Two of these, face to face, make the centre of a toy cart's wheel, so we need 160,000 a year. Both halves must be the same piece.

Dimensions run from the wheel's mid-plane, where the halves meet.
- The wheel spins on a fixed acetal journal, 5.6 mm across, reaching 5.05 mm to each side. At its ends stand a 9 mm flange and an 8.6 mm collar, which keep the wheel in place.
- The bracket's flat leg is 7.55 mm away, with a 9 mm boss round the axle.
- The rubber tyre is 9 mm wide with a 36.6 mm bore. Its inner rib, 3 mm wide, has to be trapped at the mid-plane.

The load is 15 N when a child leans on the cart, or 30 N on an uneven table. Wobble should stay under 2 degrees. The factory joins the halves once, without glue. Keep the wheel light: a solid one would weigh 14 g.

Each shell is an ABS cup with 1.5 mm walls, 37.4 mm across and 6.5 mm deep. The closed face forms in the cavity, and everything inside draws off the core.

The bore is 5.8 mm and narrowest 4.5 mm from the mid-plane, which is also the way its draft runs. A pair therefore bears at two places 9 mm apart, and 0.2 mm of clearance allows 1.3 degrees of wobble. A recess 10.4 mm across and 1.7 mm deep takes the flange or the collar, and leaves 0.5 mm of end play. The face stays 0.8 mm off the bracket's leg when the wheel runs square, and more than 0.5 mm at full wobble.

Each shell has two pegs and two sockets, placed so that its twin, turned over, fits. Four fine ribs make each peg 1.9 mm across, against a 1.8 mm socket, and crush as it is pressed home.

The rim stops 1.5 mm short of the mid-plane, so a pair leaves a 3 mm slot for the tyre's rib. Six 3.6 mm holes run through tubes tied by ribs.

The model, in CadQuery:

```python
"""Hub shell. Half a hub; its twin meets it at z = 0, turned over about x."""

from math import cos, isclose, radians, tan
import cadquery as cq

HOLE_D = 4.4                     # across the countersinks of the six holes, at the face
LEAD_IN = 0.3
EDGE_R = 0.5
DRAFT = 1
DEEP_DRAFT = 0.6                 # thin ribs and long walls
SLIP = 0.15                      # between a peg's body and its socket, on the diameter
TYRE_W = 9
BEAD_W = 3
HUB_D, HUB_W = 37.4, 13
HUB_FACE_D = 33
HUB_SHOULDER_R = 2.6
HUB_WALL = 1.5
RECESS_D, RECESS_DEPTH = 10.4, 1.7   # takes the axle's flange or the collar
HUB_HOLES, HUB_HOLE_D, HUB_HOLE_R = 6, 3.6, 12
HUB_BORE = 5.8
HUB_TUBE_D, SLEEVE_D = 6, HUB_BORE + 2 * HUB_WALL
HUB_RIB_W, HUB_RIB_H = 1, 3
SOCKET_D = 1.8
SOCKET_ANGLE = 180 / HUB_HOLES
SOCKET_R = HUB_HOLE_R * cos(radians(SOCKET_ANGLE))
POST_D, PEG_H = 3.8, 3
CRUSH, CRUSH_W = 0.1, 0.4        # four fine ribs on each peg, which the factory presses home once


def crush_ribs(hole_d):
    """The section of four ribs that grip a hole and give way at their tips, so that the hole is hardly stretched."""
    return (
        cq.Sketch()
        .rect(2 * hole_d, CRUSH_W)
        .rect(CRUSH_W, 2 * hole_d)
        .circle((hole_d + CRUSH) / 2, mode="i")
        .clean()
    )


# the two shells meet at their tubes and sleeves, inside the tyre
face, rim, shoulder, bore = HUB_W / 2, HUB_D / 2, TYRE_W / 2, HUB_BORE / 2
ceiling, floor = face - HUB_WALL, face - RECESS_DEPTH
shed = shoulder * tan(radians(DRAFT))
peg_ribs = crush_ribs(SOCKET_D)

# face, rim, recess and sleeve, whose bore is narrowest at the wheel's two sides
shell = (
    cq.Workplane("XZ")
    .polyline([
        (HUB_FACE_D / 2, face), (RECESS_D / 2, face), (RECESS_D / 2 - shed, floor),
        (bore + LEAD_IN, floor), (bore, floor - LEAD_IN), (bore + floor * tan(radians(DEEP_DRAFT)), LEAD_IN), (bore + LEAD_IN, 0),
        (SLEEVE_D / 2 - shed, 0), (SLEEVE_D / 2, floor - HUB_WALL), (RECESS_D / 2 + HUB_WALL / 2, floor - HUB_WALL),
        (RECESS_D / 2 + HUB_WALL, ceiling), (rim - 1.5 * HUB_WALL, ceiling), (rim - HUB_WALL - shed, ceiling - HUB_WALL / 2),
        (rim - HUB_WALL, BEAD_W / 2), (rim - LEAD_IN, BEAD_W / 2), (rim, BEAD_W / 2 + LEAD_IN), (rim - shed, shoulder),
    ])
    .radiusArc((HUB_FACE_D / 2, face), -HUB_SHOULDER_R)
    .close()
    .revolve(360, (0, 0, 0), (0, 1, 0))
    .edges("%CIRCLE")
    .filter(lambda e: any(isclose(e.Center().z, z, abs_tol=1e-5) for z in (ceiling, floor - HUB_WALL)))
    .fillet(EDGE_R)
)

# tubes round the holes, posts for pegs and sockets, and ribs that tie them
inside = cq.Plane(origin=(0, 0, ceiling), xDir=(1, 0, 0), normal=(0, 0, 1))
tubes = (
    cq.Workplane(inside)
    .polarArray(HUB_HOLE_R, 0, 360, HUB_HOLES)
    .circle(HUB_TUBE_D / 2)
    .extrude(-ceiling, taper=DEEP_DRAFT)
)
shell = shell.union(tubes)
for start in (SOCKET_ANGLE, -SOCKET_ANGLE):
    posts = (
        cq.Workplane(inside)
        .polarArray(SOCKET_R, start, 360, 2)
        .circle(POST_D / 2)
        .extrude(-ceiling, taper=DEEP_DRAFT)
    )
    shell = shell.union(posts)
ribs = (
    cq.Workplane(inside)
    .polarArray(SOCKET_R, SOCKET_ANGLE, 360, HUB_HOLES)
    .rect(HUB_RIB_W, HUB_HOLE_R - HUB_HOLE_D)
    .extrude(-HUB_RIB_H, taper=DEEP_DRAFT)
)
shell = shell.union(ribs)

# pegs with crush ribs for the twin's sockets
pegs = (
    cq.Workplane("XY")
    .polarArray(SOCKET_R, -SOCKET_ANGLE, 360, 2)
    .circle((SOCKET_D - SLIP) / 2)
    .extrude(-PEG_H)
)
shell = shell.union(pegs).edges("<Z").chamfer(LEAD_IN)
grips = (
    cq.Workplane("XY")
    .polarArray(SOCKET_R, -SOCKET_ANGLE, 360, 2)
    .placeSketch(peg_ribs)
    .extrude(2 * LEAD_IN - PEG_H)
)
shell = shell.union(grips)

underside = cq.Workplane(cq.Plane(origin=(0, 0, 0), xDir=(1, 0, 0), normal=(0, 0, -1)))
outside = cq.Workplane("XY", origin=(0, 0, face))
shell = (
    shell.copyWorkplane(underside)
    .polarArray(SOCKET_R, -SOCKET_ANGLE, 360, 2)
    .cskHole(SOCKET_D, SOCKET_D + 2 * LEAD_IN, 90, depth=PEG_H)
)
shell = (
    shell.copyWorkplane(outside)
    .polarArray(HUB_HOLE_R, 0, 360, HUB_HOLES)
    .cskHole(HUB_HOLE_D, HOLE_D, 90)
)
shell = (
    shell.copyWorkplane(outside)
    .polarArray(SOCKET_R, SOCKET_ANGLE, 360, 2)
    .cskHole(SOCKET_D, SOCKET_D + 2 * LEAD_IN, 90)
)
cone = cq.Solid.makeCone(HUB_HOLE_D / 2 + shed, HUB_HOLE_D / 2, face - LEAD_IN)
shell = shell.cut(
    cq.Workplane("XY")
    .polarArray(HUB_HOLE_R, 0, 360, HUB_HOLES)
    .eachpoint(lambda loc: cone.moved(loc))
)

result = shell
```
